A 4.5 kg servo motor lies across a robot's shoulder and hangs from a steel hanger, 4.76 mm thick; this part joins the two. The datum is the motor's axis, with positions across and up. The motor has a 90 mm square flange, 8 mm thick, with a pilot 70 mm in diameter and 2.5 high, and 6.6 mm holes at (±35.4, ±35.4). The hanger lies flat on the part's other side and has 5.5 mm holes at (±38.5, 17) and (±18, 39). A belt pulls on the shaft with up to 900 N, 30 mm from the flange face. The motor is swung in from above with the part already on it, through a window 93.5 mm wide. Only then is it fixed, from the belt side. We build 400 a year.

The part has to go through the window with the motor, so it gets the motor's own width: 90 mm square, with 14 mm corner radii. A larger plate would gain fixing width but would have to pass a 93.5 mm opening.

Motor and hanger lie flat against its two faces and cover most places where nuts could go, so the plate itself is tapped: M6 for the motor's four screws and M5 for the hanger's four. That sets the thickness. At 6.35 mm, both sets get at least a diameter of thread in steel.

The belt tilts the joint with 900 N × 23.65 mm = 21 N m. The upper M5 screws take roughly 330 N each of that, which is light for them.

A 70.2 mm hole takes the motor's pilot with slight play. Around it about 4.5 mm of steel remains to the nearest thread, and every thread keeps at least 3.5 mm to the outer edge. It is a flat laser-cut blank in S235, tapped and zinc plated.

The model, in FreeCAD:

```python
"""J2 motor plate."""

import math
import FreeCAD as App
import Part
from FreeCAD import Vector


def polar(radius, degrees):
    return radius * math.cos(math.radians(degrees)), radius * math.sin(math.radians(degrees))


def ring(d, count, start=0):
    return [polar(d / 2, start + 360 * k / count) for k in range(count)]


J2_SERVO_SQUARE, J2_SERVO_PILOT, J2_SERVO_CIRCLE = 90, 70, 100
ARM_PLATE = 6.35
J2_PLATE_BOLTS = [(38.5, 17), (18, 39), (-18, 39), (-38.5, 17)]

cutouts = [(0, 0, J2_SERVO_PILOT / 2 + 0.1)]
taps = [(6, ring(J2_SERVO_CIRCLE, 4, 45)), (5, J2_PLATE_BOLTS)]

half = J2_SERVO_SQUARE / 2
plate = Part.makeBox(2 * half, 2 * half, ARM_PLATE, Vector(-half, -half, 0))
corners = [e for e in plate.Edges if e.BoundBox.ZLength > ARM_PLATE / 2]
plate = plate.makeFillet(14, corners)

circles = cutouts + [(u, v, size / 2) for size, spots in taps for u, v in spots]
tools = [Part.makeCylinder(r, ARM_PLATE + 2, Vector(u, v, -1)) for u, v, r in circles]

result = plate.cut(tools)
Part.show(result)
```
